Three snap-in sockets in a servo motor's terminal box need a common base. The datum is the box's middle; x runs to the front, y to the left.

- Four posts with M3 threads at x = -11 and 21, y = ±19. The pocket is 46 wide at their height.
- Socket feet, snapping under a 3 mm panel: power 8 x 18 at (3.5, -7.5); brake 8 x 7 at (4.5, 14.5); feedback 5 x 9 at (-13, 4).
- The power and feedback socket bodies, 10 high, leave 4 between them, from x = -8.5 to -4.5. Live power wires (up to 700 V DC link) must be kept from the feedback side.
- Motor leads rise through a hole from x = 23.5 to 36.5, 34 wide. An earth post begins at x = -22.5.
- 80 N push when a plug goes in.
- Flame-retardant, about 100 °C.
- 6,000 a year.

The piece must insulate, resist flame and stay stiff when warm: PA6-GF30 V0, injection moulded, with everything drawn in one direction.

The sockets' barbs fix the plate at 3 mm. Each foot's window is 0.2 mm larger than the foot. Under 80 N the plate bends between posts 32 mm apart. The power and brake windows leave about 20 mm of its width, so the stress is roughly 640 N mm / 30 mm³ = 21 MPa, which this material bears.

The plate is 45.4 mm wide, to drop into the pocket. Its front edge stops at x = 19 to leave the rising leads free. Only two ears go on to 25, to reach the front posts. The rear edge at -19.5 stays almost 3 mm off the earth post.

A barrier 9 mm high and 22 long stands in the gap between the sockets. It is 1.9 mm thick, which leaves 1 mm to each body, and it leans by 1° for the die.

CAD program (CadQuery, mm):

```python
"""Terminal carrier. Lies on four posts in the pedestal and holds the three sockets."""

import cadquery as cq

CARRIER_X = (-19.5, 19, 25)
CARRIER_W = 45.4
CARRIER_T = 3
CARRIER_POST_X = (-11, 21)
CARRIER_POST_Y = 19
POWER_SOCKET = dict(at=(3.5, -7.5), size=(16, 27), mouth=8, poles=(1, 4), pitch=6.35, plugs=[(1, 3, 3)])  # earth, W, U, V
BRAKE_SOCKET = dict(at=(4.5, 14.5), size=(14, 13), mouth=6, poles=(1, 4), pitch=2.5, plugs=[(0, 2, 1), (2, 2, -1)])  # thermistors and brake
FEEDBACK_SOCKET = dict(at=(-13, 4), size=(9, 18), mouth=7, poles=(2, 5), pitch=3, plugs=[])  # crimped on its cable
SOCKET_PLAY = 0.2
BARRIER_AT, BARRIER_L, BARRIER_H = (-6.5, 3), 22, 9
CLEARANCE = {3: 3.4, 4: 4.5, 5: 5.5}
CARRIER_POSTS = [(x, side * CARRIER_POST_Y) for x in CARRIER_POST_X for side in (1, -1)]


def both_sides(half):
    """An outline that is symmetric about the u axis, from its upper half."""
    return [*half, *[(u, -v) for u, v in reversed(half)]]


def socket_foot(socket):
    """The size of the foot that snaps through the carrier."""
    w, length = socket["size"]
    return min(w - 4, 8), max(length - 9, 7)


(rear, front, ear), y = CARRIER_X, CARRIER_W / 2
carrier = (
    cq.Workplane("XY")
    .polyline(both_sides([(front, y - 8), (ear, y - 8), (ear, y), (rear, y)]))
    .close()
    .extrude(CARRIER_T)
    .edges("|Z")
    .fillet(2)
)
for socket in (POWER_SOCKET, BRAKE_SOCKET, FEEDBACK_SOCKET):
    foot = (
        cq.Workplane("XY")
        .center(*socket["at"])
        .rect(*[size + SOCKET_PLAY for size in socket_foot(socket)])
        .extrude(CARRIER_T)
    )
    carrier = carrier.cut(foot)
carrier = carrier.cut(
    cq.Workplane("XY").pushPoints(CARRIER_POSTS).circle(CLEARANCE[3] / 2).extrude(CARRIER_T)
)

# a barrier between the power side and the feedback socket
barrier = (
    cq.Workplane("XY", origin=(*BARRIER_AT, CARRIER_T))
    .slot2D(BARRIER_L, 1.9, 90)
    .extrude(BARRIER_H, taper=1)
)

result = carrier.union(barrier)
```
